A seed trough hangs on the front of a plastic beam that floats on rubber mounts. A pneumatic ball vibrator has to shake the beam from above, and this part joins the two.

The beam's top is flat, 30 mm wide and 300 mm long. It has two 4.5 mm through holes, 6 mm behind its centreline and 44 mm apart, for M4 bolts with nuts on top. Keep clear of the front edge, where the trough begins. The vibrator weighs 90 g, is 44 mm across and 16 mm thick, and is held by two M4 screws 48 mm apart, across its 62 mm ears. It should stand upright behind the part, where splashes and falling compost do not reach it directly. The part must pass the shaking on, not soak it up.

Stiffness decides this part. I fold it from 3 mm stainless sheet, 70 mm wide, so both ears of the vibrator are backed. At the vibrator's centre, about 42 mm along the sheet from the foot, the upright has a stiffness of 3 x 193,000 x 157 / 42³, or roughly 1,200 N/mm.

The foot is a 21 mm flat with two 4.5 mm holes over those in the beam. With the bend it reaches 27 mm across the 30 mm top, so it stays behind the trough. A 105 degree bend leads into the 69 mm upright, which leans back by 15 degrees. The vibrator's holes lie 34 mm up it, which holds the ears well above the nuts on the foot.

A second bend of 80 degrees turns a 28 mm flat backward over the vibrator. It roofs the 16 mm body and stiffens the upright's top edge. The sheet is laser-cut, folded twice and passivated.

The model, in CadQuery:

```python
"""Vibrator bracket.

X runs from the beam's rear edge toward the trough, Y along the beam from its middle, Z up from its top.
FRONT is -Y here, not the trough's side.
"""

import cadquery as cq

CLEAR = {3: 3.4, 4: 4.5, 5: 5.5, 6: 6.6, 8: 9}
BEAM_W = 30
BRACKET_W, BRACKET_T, BRACKET_FLATS, BRACKET_BENDS = 70, 3, (21, 69, 28), (105, 80)
BRACKET_BOLTS = [(-6, -22), (-6, 22)]
VIBRATOR_ALONG, VIBRATOR_SCREW_YS = 34, (-24, 24)


def legs(flats, bends, t):
    """Where each flat of a folded strip begins, on its underside. The inner radius is one thickness."""
    places = [cq.Location((0, 0, 0))]
    for flat, angle in zip(flats, bends):
        bend = cq.Location((flat, 0, 2 * t), (0, -angle, 0))
        places.append(places[-1] * bend * cq.Location((0, 0, -2 * t)))
    return places


def profile_point(place, along, up):
    """A point of a flat, as XZ coordinates."""
    x, _, z = (place * cq.Location((along, 0, up))).toTuple()[0]
    return x, z


def folded_strip(flats, bends, t, width):
    strip = list(zip(legs(flats, bends, t), flats))
    first, first_flat = strip[0]
    last, last_flat = strip[-1]

    # Out along the underside
    profile = (
        cq.Workplane("XZ")
        .moveTo(*profile_point(first, 0, 0))
        .lineTo(*profile_point(first, first_flat, 0))
    )
    for place, flat in strip[1:]:
        profile = profile.tangentArcPoint(profile_point(place, 0, 0), relative=False).lineTo(
            *profile_point(place, flat, 0)
        )

    # Back along the inside of the bends
    profile = profile.lineTo(*profile_point(last, last_flat, t)).lineTo(*profile_point(last, 0, t))
    for place, flat in reversed(strip[:-1]):
        profile = profile.tangentArcPoint(profile_point(place, flat, t), relative=False).lineTo(
            *profile_point(place, 0, t)
        )
    return profile.close().extrude(width / 2, both=True)


def vibrator_seat():
    """The middle of the vibrator's holes, on the upright's front face. The vibrator itself sits on the rear face."""
    return legs(BRACKET_FLATS, BRACKET_BENDS, BRACKET_T)[1] * cq.Location((VIBRATOR_ALONG, 0, 0))


bolt_holes = (
    cq.Workplane("XY")
    .pushPoints([(x + BEAM_W / 2, y) for x, y in BRACKET_BOLTS])
    .circle(CLEAR[4] / 2)
    .extrude(BRACKET_T)
)
vibrator_holes = (
    cq.Workplane(cq.Plane(vibrator_seat()))
    .pushPoints([(0, y) for y in VIBRATOR_SCREW_YS])
    .circle(CLEAR[4] / 2)
    .extrude(1.5 * BRACKET_T, both=True)
)

result = (
    folded_strip(BRACKET_FLATS, BRACKET_BENDS, BRACKET_T, BRACKET_W)
    .cut(bolt_holes)
    .cut(vibrator_holes)
)
```
